Needed: the closure of a 75 mL water tank in a window cleaning robot, 50,000 a year. It also hangs the tank in the robot and gives the user a place to fill it. x = 0 is the robot's middle, y is from its centre, z from the glass.

- Tank: rim at z = 45, outside 120 x 27 mm with R4 corners, y 67 to 94, wall 1.6 mm. The joint must stay tight in any attitude.
- Chassis posts for 2.9 mm screws: x = ±68, y = 88, tops at z = 39.
- Robot's cover: underside at z = 48.5, top at 50.5. Its opening is 38.6 x 21.0 mm with round ends, at x = 0, y = 85.3. Thin leads cross between lid and cover.
- Rubber plug: flap 30.9 x 14.6 x 1.9 mm, to lie flush with the cover. Its 10.5 mm stopper at x = -4 and 3.4 mm tether stud at x = 10 grip a 2 mm floor.
- Three springs in the tank, 7 mm across, lie along y at x = 0 and ±38.5, z = 31.25, from y = 68.8 to 74.3. They must not jump out.
- Air must enter as water leaves, through an 8 mm membrane patch.

One ABS moulding does the three jobs, in the tank's own material so that the two can be welded. The plate is 1.6 mm thick, which leaves 1.9 mm under the cover for the leads. A tongue, 1.1 mm thick and 1.5 mm deep, enters the tank with 0.1 mm of play and locates it for welding. If plate and rim met flat on flat, an ultrasonic weld wouldn't melt the face evenly enough to be tight. So the plate's underside has a pointed ridge, 0.4 mm high and 0.5 mm wide at its root, all round over the middle of the tank's 1.6 mm rim. It melts first and starts the weld.

Arms run out to the posts at x = ±68. There the plate dips into cups whose 2 mm floors rest on the posts at z = 39, with the screw heads sunk inside.

The filler rim rises through the cover with 0.2 mm of play all round, up to the cover's top. Its pocket is 2 mm deep, so the plug's flap lies flush. The pocket's floor is cored out from below to 2 mm. A core of 31.4 x 11.2 mm, just wide enough for the stopper, would leave a solid ring round it, 3.5 to 4.8 mm wide and 3.5 mm high, on a plate of 1.6 mm: it would cool slowly and sink. So the core has the pocket's 33.4 x 15.8 mm, which leaves 2.45 mm round it, but it ends at y = 90.9 to spare the tongue. The lump beyond that line, up to 4.8 mm wide and 3.5 mm high, has to stay, so the gate belongs close to it, to keep it packed. Holes of 10 and 3 mm are smaller than stopper and stud, which makes them grip.

Three fingers reach down to z = 35, just above the springs. A 2 mm hole, clear of the filler, lets air in under the membrane.

The part in build123d (millimetres):

```python
"""Rear tank lid."""

import math
from functools import cache
from build123d import *

WALL = 2.0
THIN = 1.6
DRAFT = 0.7
BOSS = 6.0
CLEARANCE = 3.3
SHOULDER_Z = 50.5
NOZZLE_XS = (-38.5, 0, 38.5)
NOZZLE_Z = 29.7
FILLER_Y, FILLER, FILLER_POCKET, FILLER_X = 85.3, (38.2, 20.6), (33.4, 15.8), -4.0
FILLER_D, TETHER_X, TETHER_D, POCKET_Z = 10.0, 10.0, 3.0, SHOULDER_Z - 2
TANK_L, TANK_Y, TANK_Z = 120.0, (67.0, 94.0), (16.0, 45.0)  # 75 mL
TANK_SCREW_X = 68.0
TANK_SCREW_Y = 88.0
TANK_EAR_Z = 41.0
DISC_Y = 98.3
SPRAY_TILT = 15.0
DISC_T = 0.7
WICK_L = 24.0
WICK_TIP_R = 6.0
WICK_PRESS = 0.1
WICK_UP = WICK_TIP_R * math.sin(math.radians(SPRAY_TILT))  # how far the springs' axes lie above NOZZLE_Z
WICK_Y = DISC_Y - DISC_T / 2 + WICK_PRESS + WICK_TIP_R * (1 - math.cos(math.radians(SPRAY_TILT))) - WICK_L
WICK_SPRING_Y, CRADLE_L = 68.8, 3.6
WICK_SPRING = dict(wire=0.3, outer=7.0, active_coils=3, free_length=11.0, fitted_length=round(WICK_Y - WICK_SPRING_Y, 1))
BREATHER_AT = (40.0, 82.0)
BREATHER_HOLE = 2.0
RIDGE_W, RIDGE_H = 0.5, 0.4  # melts first as the lid is welded


def tan(degrees):
    return math.tan(math.radians(degrees))


def rounded(z, length, width, radius, at=(0, 0)):
    """A rectangle with round corners at height z."""
    with BuildSketch(Plane.XY.offset(z)) as sketch:
        with Locations(at):
            RectangleRounded(length, width, radius)
    return sketch.sketch


def stadium(z, length, width, at=(0, 0)):
    with BuildSketch(Plane.XY.offset(z)) as sketch:
        with Locations(at):
            SlotOverall(length, width)
    return sketch.sketch


def drafted(sketch, height, mode=Mode.ADD, draft=DRAFT):
    """Extrudes along z, up or down, narrowing away from the sketch."""
    return extrude(sketch, abs(height), dir=(0, 0, math.copysign(1, height)), taper=draft, mode=mode)


def cones(places, z0, d0, z1, d1, mode=Mode.ADD):
    (z0, d0), (z1, d1) = sorted([(z0, d0), (z1, d1)])
    with Locations(*[(x, y, (z0 + z1) / 2) for x, y in places]):
        if d0 == d1:
            return Cylinder(d0 / 2, z1 - z0, mode=mode)
        return Cone(d0 / 2, d1 / 2, z1 - z0, mode=mode)


def posts(places, root, tip, d, draft=DRAFT):
    """Round posts, d across at their tips."""
    return cones(places, root, d + 2 * abs(tip - root) * tan(draft), tip, d)


def bores(places, mouth, end, d, draft=0.0):
    """Round holes, d across at their mouths."""
    return cones(places, mouth, d, end, d - 2 * abs(end - mouth) * tan(draft), Mode.SUBTRACT)


def ribs(lines, root, tip, thickness=1.2):
    """Straight ribs, each between two points."""
    with BuildSketch(Plane.XY.offset(root)) as sketch:
        for (x0, y0), (x1, y1) in lines:
            with Locations(((x0 + x1) / 2, (y0 + y1) / 2)):
                Rectangle(math.hypot(x1 - x0, y1 - y0), thickness + 2 * abs(tip - root) * tan(DRAFT), rotation=math.degrees(math.atan2(y1 - y0, x1 - x0)))
    return drafted(sketch.sketch, tip - root)


def tank_outline(z, inset=0.0):
    return rounded(z, TANK_L - 2 * inset, TANK_Y[1] - TANK_Y[0] - 2 * inset, 4 - inset, (0, sum(TANK_Y) / 2))


def tank_ears():
    return [(side * TANK_SCREW_X, TANK_SCREW_Y) for side in (1, -1)]


@cache
def make_rear_tank_lid():
    under, top, at = TANK_Z[1], TANK_Z[1] + THIN, (0, FILLER_Y)
    with BuildPart() as lid:
        with BuildSketch(Plane.XY.offset(under)):
            add(tank_outline(0))
            with Locations((0, TANK_SCREW_Y)):
                SlotCenterToCenter(2 * TANK_SCREW_X, 12)
            with Locations(at):
                SlotOverall(FILLER[0] + 4, FILLER[1] + 4)
        extrude(amount=THIN)
        # a pointed ridge over the middle of the tank's rim starts the weld
        drafted(tank_outline(under, (THIN - RIDGE_W) / 2), -RIDGE_H, draft=30)
        drafted(tank_outline(under, (THIN + RIDGE_W) / 2), -RIDGE_H, Mode.SUBTRACT, -30)
        # the tongue enters the tank and locates the lid, whose plate is welded to the rim
        with BuildSketch(Plane.XY.offset(under)):
            add(tank_outline(0, THIN + 0.1))
            add(tank_outline(0, THIN + 1.2), mode=Mode.SUBTRACT)
        extrude(amount=-1.5)
        # fingers just above the three springs keep them from jumping out
        ribs([((x, WICK_SPRING_Y + 0.3), (x, WICK_SPRING_Y + CRADLE_L)) for x in NOZZLE_XS], under, NOZZLE_Z + WICK_UP + WICK_SPRING["outer"] / 2 + 0.3)
        # cups for the screws, which stand on the chassis's posts
        posts(tank_ears(), under, TANK_EAR_Z - WALL, BOSS + 3.6)
        bores(tank_ears(), top, TANK_EAR_Z, BOSS + 0.8, 2)
        bores(tank_ears(), TANK_EAR_Z, TANK_EAR_Z - WALL, CLEARANCE)
        # filler rim and the pocket for its plug
        drafted(stadium(top, FILLER[0] + 0.1, FILLER[1] + 0.1, at), SHOULDER_Z - top)
        drafted(stadium(SHOULDER_Z, *FILLER_POCKET, at), POCKET_Z - SHOULDER_Z, Mode.SUBTRACT, 5)
        # the core below has the pocket's size, but ends 0.3 short of the tongue
        with BuildPart(mode=Mode.PRIVATE) as core:
            drafted(stadium(under, *FILLER_POCKET, at), POCKET_Z - WALL - under, draft=5)
            drafted(tank_outline(under, THIN + 1.5), THIN, Mode.INTERSECT, 5)
        add(core.part, mode=Mode.SUBTRACT)
        bores([(FILLER_X, FILLER_Y)], POCKET_Z, under, FILLER_D)
        bores([(TETHER_X, FILLER_Y)], POCKET_Z, under, TETHER_D)
        # air comes in under a membrane as the water leaves
        bores([BREATHER_AT], top, under, BREATHER_HOLE)
    return lid.part


result = make_rear_tank_lid()
```
